The rod of an electric cylinder needs a bearing where it leaves the body.

- Rod: hard chromed, 35 f7, sliding up to 150 mm at 250 mm/s and also turning slowly through small angles.
- Housing: an aluminium cap with a 39 mm seat, 15 mm deep, ending at a ledge with a 36 mm bore. Nothing may stand out of the seat.
- Side load is light, about 100 N.
- At the end of each overrun, an elastic ring presses on the open end at about 22 MPa.
- It must stay put without extra fixings and hold its running clearance up to 40 °C.
- A wiper outside keeps most dust away; the rod is lightly greased.
- Yearly need: 360.

Pressure on the bore is only 100 / (35 × 15) = 0.2 MPa, so wear does not set the size. Holding the fit does. A plastic bush would creep in its press fit and change its clearance when warm. Phosphor bronze keeps its size, runs well on hard chrome and stands the 22 MPa on its end.

It is a plain ring turned from cored bar, 15 mm long to fill the seat. The outside is 39.08 mm, an interference of 0.08 mm that holds it in the aluminium. Pressing in closes the bore by about 0.06 mm, so I turn it to 35.1 mm and expect 35.04 mm when fitted. On a 35 f7 rod that leaves 0.07 to 0.09 mm of clearance. Chamfers of 0.5 mm at both ends help the press and lead the rod in.

The model, in CadQuery:

```python
"""Rod bush."""

import cadquery as cq

BUSH_D = 39
BUSH_L = 15
ROD_D = 35
LEAD_IN = 0.5

result = (
    cq.Workplane("XY")
    .circle((BUSH_D + 0.08) / 2)
    .circle((ROD_D + 0.1) / 2)  # pressing closes its bore by 0.06
    .extrude(BUSH_L)
    .faces("|Z")
    .edges()
    .chamfer(LEAD_IN)
)
```
